- Holds the motor and two gear stages that turn a vacuum robot's brush roller.
- Datum: roller axis and the head's end face; u forward, v up, w outward.
- Head: an 18.8 mm slot through its 4 mm end wall, round above the roller axis and open below; 2.2 mm screws at (−27.5, 12) and (−22.5, 28).
- Roller gear at (0, 0): 22.6 mm across, w 2.4 to 7.6; its shaft turns in an 8 × 16 × 5 mm ball bearing at w −3.5 to 1.5.
- Middle gear at (1.3, 18): 33.1 mm across, w 8.2 to 12.3, on a 2 mm pin.
- Motor at (7, 36.6), on the inner side: 27.7 mm across, 80 g, 10 mm boss, two M2.5 threads 16 mm apart along u.
- A separate cover closes the case, its face at w 12.7; three 7 mm feet reach in to w 10.6, for 2.2 mm screws at (−18.5, 8), (7, 45) and (−11, 36). A fixed wall stands at w 15.5.
- Roller torque: 0.2 N m peak. Hair and dust outside.
- 100,000 a year.

Gear centres, bearing and motor seat must keep their distances, so I put them all in one floor. A moulded ABS tray does this without machining, and its loads are modest: the peak tooth force at the roller gear is 200/10.5 = 19 N.

The floor is 1.8 mm thick and the wall 1.6 mm. The outline wraps the gears like a belt, 0.4 to 0.6 mm clear of their tips (least near the floor, as the wall is drafted), and three screw bosses for the cover stand inside it. The case is 12.7 mm deep, which leaves 2.8 mm for the cover and clearance.

A round boss, 18.6 mm across, reaches 4.7 mm inward. It holds the bearing and fits the head's slot, which sets the case on the roller axis fore and aft and stops it upward. Downward the slot is open and only the two screws hold the case, with 0.15 mm of play round each, so the boss must be pressed up into the slot while they are tightened. A lip at its end stops the bearing.

The middle gear's pin is pressed into a 1.98 mm hole in the floor. That grip is short, so the cover must support the pin's other end. Two flat ears, 2 mm thick, take the screws to the head. The mould's steel above each ear must leave toward the cover, but the wall leans out that way by 0.6° elsewhere, which here would be an undercut of 0.11 mm between the ear and the rim. So the wall's outer face over each ear leans 0.6° the other way, which thickens the wall from 1.6 mm at the rim to 1.8 mm at the ear. The sides of this thicker strip lean 4°, so that the mould's halves shut there without rubbing.

The part in CadQuery (millimetres):

```python
"""Roller gear case."""

from math import acos, atan2, cos, degrees, hypot, radians, sin, tan
import cadquery as cq


def polar(r, angle, at=(0, 0)):
    return at[0] + r * cos(radians(angle)), at[1] + r * sin(radians(angle))


def heading(a, b):
    return degrees(atan2(b[1] - a[1], b[0] - a[0]))


def apex(a, from_a, b, from_b, way):
    """The point at the given distances from a and b, left (1) or right (-1) of the line from a to b."""
    d = hypot(b[0] - a[0], b[1] - a[1])
    return polar(from_a, heading(a, b) + way * degrees(acos((from_a**2 + d * d - from_b**2) / (2 * from_a * d))), a)


DRAFT = 0.6
LEAN = 4  # of edges along which the halves of the mould shut on each other
CASE_WALL = 1.8
PRESS = 0.08
PILOT_22, CLEAR_22, BOSS_22 = 1.75, 2.5, 4.6
ROLLER_PINION, MIDDLE_WHEEL = (0.6, 11, 0.4), (0.6, 54, -0.4)
MIDDLE_PINION, ROLLER_WHEEL = (1, 15, 0.15), (1, 21, -0.15)
CASE_H = 12.7
GEAR_PIN_D = 2
BEARING_D = 16
BEARING_Z = -3.5
BEARING_BOSS_D = 18.6
BEARING_BOSS_Z = -4.7
COVER_FOOT_Z = 10.6


def centres(a, b):
    return a[0] * (a[1] + b[1]) / 2


ROLLER_MOTOR_AT = (7, 36.6)
ROLLER_MOTOR_HOLES = 16
MIDDLE_AT = apex((0, 0), centres(MIDDLE_PINION, ROLLER_WHEEL), ROLLER_MOTOR_AT, centres(ROLLER_PINION, MIDDLE_WHEEL), 1)
DRIVE_SCREWS = [(-18.5, 8), (7, 45), (-11, 36)]
DRIVE_EARS = [(-27.5, 12), (-22.5, 28)]


def at_height(z):
    return cq.Workplane("XY", origin=(0, 0, z))


def belt(plane, *circles, grow=0):
    """The outline that a belt makes counter-clockwise round circles (x, y, r)."""
    circles = [(x, y, r + grow) for x, y, r in circles]
    normals = [
        heading(a, b) - degrees(acos((a[2] - b[2]) / hypot(b[0] - a[0], b[1] - a[1])))
        for a, b in zip(circles, circles[1:] + circles[:1])
    ]
    for k, (x, y, r) in enumerate(circles):
        turn = (normals[k] - normals[k - 1]) % 360
        start = polar(r, normals[k - 1], (x, y))
        plane = plane.lineTo(*start) if k else plane.moveTo(*start)
        plane = plane.threePointArc(polar(r, normals[k - 1] + turn / 2, (x, y)), polar(r, normals[k], (x, y)))
    return plane.close()


def lathed(profile, at=(0, 0)):
    """A profile of (radius, height), revolved."""
    return cq.Workplane("XZ").polyline(profile).close().revolve(360, (0, 0, 0), (0, 1, 0)).translate((*at, 0))


SEAT_LAND = 2.8  # of a bearing's seat is straight; the rest is its lead-in


def drive_outline(z, grow=0):
    return belt(
        at_height(z),
        (0, 0, 13.4),
        (*MIDDLE_AT, 18.7),
        (*ROLLER_MOTOR_AT, 13.9),
        (*DRIVE_SCREWS[2], 5.5),
        (*DRIVE_SCREWS[0], 5.5),
        grow=grow,
    )


def ears(z):
    plane = at_height(z)
    for x, y in DRIVE_EARS:
        plane = plane.moveTo(x / 2, y).slot2D(abs(x) + 6.5, 6.5)
    return plane


housing = ears(0).extrude(2)

# it leaves toward the rim, so the wall over each ear leans the other way
steel = ears(2).extrude(CASE_H + 1 - 2, taper=-LEAN)
housing = housing.union(drive_outline(CASE_H).extrude(1 - CASE_H, taper=-DRAFT).intersect(steel))

# A gear case's floor, wall and screw bosses.
housing = housing.union(drive_outline(CASE_H).extrude(-CASE_H, taper=DRAFT))
housing = housing.cut(
    drive_outline(CASE_H, -1.6).extrude(CASE_WALL - CASE_H, taper=DRAFT).faces("<Z").edges().fillet(0.8)
)
housing = housing.union(
    at_height(COVER_FOOT_Z).pushPoints(DRIVE_SCREWS).circle(BOSS_22 / 2).extrude(1 - COVER_FOOT_Z, taper=-DRAFT)
)

# Drafted holes for thread-forming screws, PILOT_22 across where the thread grips.
r = PILOT_22 / 2 + 0.03
pilot = [
    (0, COVER_FOOT_Z),
    (r + 0.3, COVER_FOOT_Z),
    (r, COVER_FOOT_Z - 0.3),
    (r - (COVER_FOOT_Z - 1.2) * tan(radians(DRAFT)), 1.2),
    (0, 1.2),
]
for at in DRIVE_SCREWS:
    housing = housing.cut(lathed(pilot, at))

housing = housing.union(at_height(0.5).circle(BEARING_BOSS_D / 2).extrude(BEARING_BOSS_Z - 0.5, taper=DRAFT))

# The bearing is shut in between this shoulder and the gear's; the press only keeps it from turning.
r = (BEARING_D - PRESS) / 2
housing = housing.cut(
    lathed(
        [
            (0, CASE_WALL),
            (r + 0.35, CASE_WALL),
            (r + 0.07, CASE_WALL - 0.3),
            (r, BEARING_Z + SEAT_LAND),
            (r, BEARING_Z),
            (6.6, BEARING_Z),
            (6.6, -6),
            (0, -6),
        ]
    )
)

# Plain holes, the motor's and the gear pin's with a lead-in chamfer.
r = 10.2 / 2
housing = housing.cut(lathed([(0, 0), (r + 0.3, 0), (r, 0.3), (r, CASE_WALL), (0, CASE_WALL)], ROLLER_MOTOR_AT))
motor_holes = [polar(ROLLER_MOTOR_HOLES / 2, a, ROLLER_MOTOR_AT) for a in (0, 180)]
housing = housing.cut(at_height(0).pushPoints(motor_holes).circle(2.7 / 2).extrude(CASE_WALL))
r = (GEAR_PIN_D - 0.02) / 2
housing = housing.cut(lathed([(0, CASE_WALL), (r + 0.2, CASE_WALL), (r, CASE_WALL - 0.2), (r, 0), (0, 0)], MIDDLE_AT))
housing = housing.cut(at_height(0).pushPoints(DRIVE_EARS).circle(CLEAR_22 / 2).extrude(2))

result = housing
```
